A lift-out tank for dirty water is filled by vacuum through its floor. Two identical pipes stand in it: one brings water in, the other draws air out. Heights are from the underside of the tank's floor.

- The polypropylene floor has a bore with a boss up to +12. It tapers from 12.17 mm at the top to 11.91 mm at the underside, and is 12.04 mm halfway; the joint must be watertight.
- Below, a soft coupling of 10.8 mm bore seals on the pipe from -4.5 down to -14.
- The tank stands on a rim at -12, and the pipe must not touch the table when the tank is set down.
- Water is full at +181. Lifted off, the tank must not drain back.
- On the air pipe sits a float valve that slips over 12 mm, reaches 25 mm down and adds 5 mm on top. The lid's ribs are at +218.
- Vacuum up to 15 kPa; hair and grit in the water; the feed hose is 8 mm.
- 600,000 a year.

Coupling and boss ask for a plain 12 mm outside, so this is a length of tube. Moulding it would need a slender core over 200 mm long, with draft that spoils the fit at one end. Extruded tube keeps its diameter, and sawing needs no mould.

I choose polypropylene because it welds to the tank's floor. The wall is 1.5 mm, which leaves a 9 mm bore, wider than the 8 mm hose that feeds it, so the pipe is not the narrowest place for hair.

The length is 216 mm. Ten millimetres stand below the floor: 5.5 mm of that enters the coupling, and the end stays 2 mm clear of the table. The other 206 mm put the mouth 25 mm above the full level, so a lifted tank keeps its water. With the float valve on top the height is 211 mm, 7 mm under the lid's ribs. Both pipes are the same length, so they cannot be swapped.

The coupling is 1.2 mm narrower than the pipe, so a square sawn edge would scrape the soft seal each time the tank is set in, until it leaks. Both ends therefore have a 0.8 mm chamfer outside, which narrows the tip to 10.4 mm so that it enters the 10.8 mm coupling freely, and the burrs are taken off inside, where they would catch hair. The coupling then still grips 4.7 mm of full diameter.

CAD program (build123d, mm):

```python
"""Standpipe, drawn up from its lower end at z = 0, which stands 10 mm below the underside of the tank's floor.

PIPE_Z gives the heights of its two ends in the dock.
"""

import math
from build123d import *

def tan(a):
    return math.tan(math.radians(a))


DRAFT = 1
PIPE_D = 12
PIPE_Z = (299, 515)


def disc(d, at=(0, 0)):
    return Face(Wire([Edge.make_circle(d / 2, Plane((*at, 0)))]))


def discs(d, places):
    return [disc(d, at) for at in places]


def prism(outline, z0, z1, draft=None, at=Plane.XY):
    """The outline at z0, drawn out to z1 and narrowing by the draft. Walls to 3 mm go without."""
    height = abs(z1 - z0)
    draft = (DRAFT if height > 3.001 else 0) if draft is None else draft
    turn = Rot(0, 0, 0) if z1 > z0 else Rot(180, 0, 0)
    edges = (turn * outline).outer_wire().edges()
    if len(edges) == 1:
        r, foot = edges[0].radius, Plane(edges[0].arc_center)
        solid = Solid.make_cone(r, r - height * tan(draft), height, foot) if draft else Solid.make_cylinder(r, height, foot)
    elif draft:
        sheet = Face.make_rect(2000, 2000)  # so that the outline faces up
        solid = Solid.extrude_taper((sheet & (turn * outline)).face(), (0, 0, height), draft)
    else:
        solid = Solid.extrude(turn * outline, (0, 0, height))
    return at.location * Pos(0, 0, z0) * turn * solid


def pad(outlines, z0, z1, draft=None, at=Plane.XY, mode=Mode.ADD):
    add([prism(o, z0, z1, draft, at) for o in (outlines if isinstance(outlines, list) else [outlines])], mode=mode)


def pocket(outlines, z0, z1, draft=None, at=Plane.XY):
    """A cut whose mouth is the outline at z0."""
    pad(outlines, z0, z1, draft, at, Mode.SUBTRACT)


def holes(d, places, z0, z1, at=Plane.XY):
    pocket(discs(d, places), z0, z1, 0, at)


d = PIPE_D
wall = 1.5
length = PIPE_Z[1] - PIPE_Z[0]
bevel = 0.8  # narrows the tip to 10.4, which enters the coupling's 10.8 freely

with BuildPart() as part:
    pad(disc(d), 0, length, 0)
    chamfer(part.edges().filter_by(GeomType.CIRCLE), bevel)  # outside only; inside, the saw's burrs are taken off
    holes(d - 2 * wall, [(0, 0)], 0, length)

result = part.part
```
